In a robot vacuum's emptying tower, a dust bag hangs by its card collar. This part holds the collar on the dust pipe and carries the switch that detects the bag.

- x runs along the tower, z up from the floor, and the pipe points toward -y.
- Pipe: axis at x 9, z 222. It has a shoulder at y 68.9 and a spigot of 28.8 mm that ends at y 67.0.
- Collar: 60 mm wide, centred on the pipe, from z 191 to 272, at y 65.5 to 66.6. A rubber lip of 38 mm diameter on its back seals toward the pipe.
- The bag goes in and out upward, by hand. When full it reaches y 61.5.
- Switch: 5.8 mm thick, centred at y 66.05, with two ST1.9 screws at x 45.6, z 222 ±3.25. The collar's edge at x 39 must press its lever.
- A clogged bag sees 17 kPa.
- 50,000 a year.

A clogged bag pushes its collar off the pipe with 17 kPa x 1,134 mm² = 19 N, so the collar must be held from the front yet slide out upward. The part is a shallow tray, open at the top, with four lips.

The lips reach 3 mm over the collar's edges and are 1.8 mm thick, for about 5 N each. Behind them is 1.4 mm for a card of 1.1, which keeps the rubber lip close to the back plate. Their tops are bevelled to lead the card in, and the tray's floor stops it at z 191.

It is moulded in ABS. The windows behind the lips let the mould's core form their undersides without slides; they lie well outside the rubber lip, so they cannot leak. The mould's halves slide on each other along the windows' edges for 1.4 mm, and for 2.4 mm at the lips' bevelled tops. The 0.6° of the other walls would be too little here, where 3° is the least that keeps the halves from wearing and leaving flash. So the windows widen toward the back by 6°, which is 0.36 mm a side at the plate's rear. That leaves 3.5° at the bevels, where 5° would leave just under 3°.

The back plate is 2 mm thick and sits on the pipe's shoulder, with a 28.7 mm hole welded round the spigot. At the side a pocket with two bosses takes the switch, and the wall is open there for its lever.

The part in build123d (millimetres):

```python
"""Bag rail."""

import math
from build123d import *

DRAFT = 0.6
LEAN = math.tan(math.radians(DRAFT))
WINDOW_DRAFT = 6.0  # the mould's halves shut on each other along the windows' edges
WALL = 2.0
THIN = 1.8
SIDES = (-1, 1)  # left, right
BIG = 2.9  # thread-forming screws, ISO 7049
SMALL = 2.2
TINY = 1.9
PILOT = {BIG: 2.3, SMALL: 1.7, TINY: 1.5}
BOSS = {BIG: 5.8, SMALL: 4.6, TINY: 4.2}
SWITCH_PITCH = 6.5
SWITCH_W = 5.8
LEVER_HELD = 6.6
SWITCH_HOLES = [(0, s * SWITCH_PITCH / 2) for s in SIDES]
RISER = (9.0, 85.0)
SPOUT_Z = 222.0
SPOUT_D = 31.0
COLLAR_Y = 66.9  # the face of the rail, on which the collar's lip seals
COLLAR_HALF = 30.0
COLLAR_Z = (191.0, 272.0)
CARD_Y = (65.5, 66.6)
RAIL_TOP = 252.0
RAIL_LIPS = ((194, 208), (236, 250))
ACROSS = Plane.XZ  # outlines in x and z; their height runs toward -y
ALONG = Plane.YZ  # outlines in y and z; their height runs toward +x


def outline(*corners):
    """A face through corners (x, y) or (x, y, radius)."""
    points = [Vector(c[0], c[1]) for c in corners]
    ends = []
    for k, (corner, point) in enumerate(zip(corners, points)):
        back, on = (points[k - 1] - point).normalized(), (points[(k + 1) % len(points)] - point).normalized()
        r, half = corner[2] if len(corner) > 2 else 0, math.radians(back.get_angle(on)) / 2
        ends.append((point + back * r / math.tan(half), point + (back + on).normalized() * (r / math.sin(half) - r),
                     point + on * r / math.tan(half)) if r else (point,))
    edges = []
    for k, end in enumerate(ends):
        edges += [Edge.make_three_point_arc(*end)] if len(end) == 3 else []
        edges.append(Edge.make_line(end[-1], ends[(k + 1) % len(ends)][0]))
    return upward(Face(Wire(edges)))


def upward(face):
    return face if face.normal_at().Z > 0 else -face


def rect(x0, x1, y0, y1, r=0):
    return outline((x0, y0, r), (x1, y0, r), (x1, y1, r), (x0, y1, r))


def prism(face, z0, z1, draft=DRAFT, on=Plane.XY):
    """The outline at height z0, carried to z1; with draft it narrows on the way."""
    solid = extrude(upward(face.faces()[0]).moved(Pos(0, 0, z0)), amount=z1 - z0, dir=(0, 0, 1), clean=False, mode=Mode.PRIVATE).solid()
    if draft:
        walls = [f for f in solid.faces() if abs(f.normal_at().Z) < 0.5]
        solid = solid.draft(walls, Plane((0, 0, z0), z_dir=(0, 0, z1 - z0)), draft)
    return solid.moved(on.location)


def slab(face, z0, z1, on=Plane.XY):
    return prism(face, z0, z1, 0, on)


def across(face, y0, y1):
    """An outline in x and z, carried from y0 to y1."""
    return slab(face, -y0, -y1, ACROSS)


def peg(at, d, z0, z1, draft=DRAFT, on=Plane.XY):
    """A round pin or hole of diameter d at z0, narrowing toward z1."""
    plane, h = Plane((at[0], at[1], z0), x_dir=(1, 0, 0), z_dir=(0, 0, z1 - z0)), abs(z1 - z0)
    solid = Solid.make_cone(d / 2, d / 2 - h * math.tan(math.radians(draft)), h, plane) if draft else Solid.make_cylinder(d / 2, h, plane)
    return solid.moved(on.location)


def rod(at, d, z0, z1, on=Plane.XY):
    return peg(at, d, z0, z1, 0, on)


def turned(*corners, at=(0, 0)):
    """A body of revolution about an upright axis, from corners (r, z) or (r, z, radius)."""
    return revolve(outline(*corners).moved(ACROSS.location), Axis.Z, clean=False, mode=Mode.PRIVATE).solid().moved(Pos(*at))


def pilot(at, top, toward, screw=BIG):
    """The core hole of a boss, with its lead-in."""
    way, r = math.copysign(1, toward - top), PILOT[screw] / 2
    depth = min(abs(toward - top), 8.5 * PILOT[screw])
    return turned((0, top - way * 0.01), (r + 0.3, top - way * 0.01), (r, top + way * 0.4), (r - depth * LEAN * 0.9, top + way * depth),
                  (0, top + way * depth), at=at)


def flat_list(shapes):
    return [solid for shape in shapes for solid in (flat_list(shape) if isinstance(shape, (list, tuple)) else shape.solids())]


def join(*shapes):
    """Adds features to the part that is being built."""
    add(flat_list(shapes))


def cut(*shapes):
    add(flat_list(shapes), mode=Mode.SUBTRACT)


def less(shape, *others):
    return Compound(flat_list([shape.cut(*flat_list(others))]))


BAG_SWITCH = (RISER[0] + COLLAR_HALF + LEVER_HELD, sum(CARD_Y) / 2, SPOUT_Z)  # the collar's edge presses it


def rail_lip_outlines():
    return [rect(*sorted((RISER[0] + s * (COLLAR_HALF - 3), RISER[0] + s * (COLLAR_HALF + 0.3))), *z) for s in SIDES for z in RAIL_LIPS]


def rail_lips(y0, y1):
    return [across(face, y0, y1) for face in rail_lip_outlines()]


def rail_windows():
    return [prism(face, -CARD_Y[0], -80, -WINDOW_DRAFT, ACROSS) for face in rail_lip_outlines()]


def switch_pocket():
    """Takes the bag switch, with a window in which its lever swings."""
    x, y, z = BAG_SWITCH
    return [prism(rect(x - 8, x + 9, z - 7.5, z + 7.5), -CARD_Y[0] + 3, -y - SWITCH_W / 2, on=ACROSS),
            prism(rect(x - 13, x - 5.3, z - 7.5, z + 7.5), -CARD_Y[0] + 3, -80, on=ACROSS)]


# welded on the riser's spout; the bag's collar slides down behind its four lips, and presses the switch at its side
x, y, z = BAG_SWITCH
field = lambda grow, top: rect(RISER[0] - COLLAR_HALF - grow, RISER[0] + COLLAR_HALF + grow, COLLAR_Z[0] - grow + 0.2, top)
front, back, seat = CARD_Y[0] - THIN, COLLAR_Y + WALL, y + SWITCH_W / 2
holes = [(x, z + p[1]) for p in SWITCH_HOLES]
with BuildPart() as rail:
    join(prism(field(2.2, RAIL_TOP), -back, -front, on=ACROSS), prism(rect(x - 11, x + 6, z - 11, z + 11, 2), -back, -seat - WALL, on=ACROSS))
    cut(prism(field(0.25, 300), 1 - front, -COLLAR_Y, on=ACROSS),
        switch_pocket(),
        rail_windows(),
        rail_lips(front, CARD_Y[0]),
        rod((RISER[0], SPOUT_Z), SPOUT_D - 2.3, -60, -80, ACROSS))
    lead_ins = [slab(outline((CARD_Y[0] + 0.1, top - 4), (CARD_Y[0] + 0.1, top + 0.1), (CARD_Y[0] - 1, top + 0.1)), -50, 60, ALONG)
                for _, top in RAIL_LIPS]
    join(less(Compound(rail_lips(front, CARD_Y[0])), lead_ins), [peg(p, BOSS[TINY], -seat - 1, -seat - 5.4, on=ACROSS) for p in holes])
    cut([pilot(p, -seat, -seat - 4.4, TINY).moved(ACROSS.location) for p in holes])

result = rail.part
```
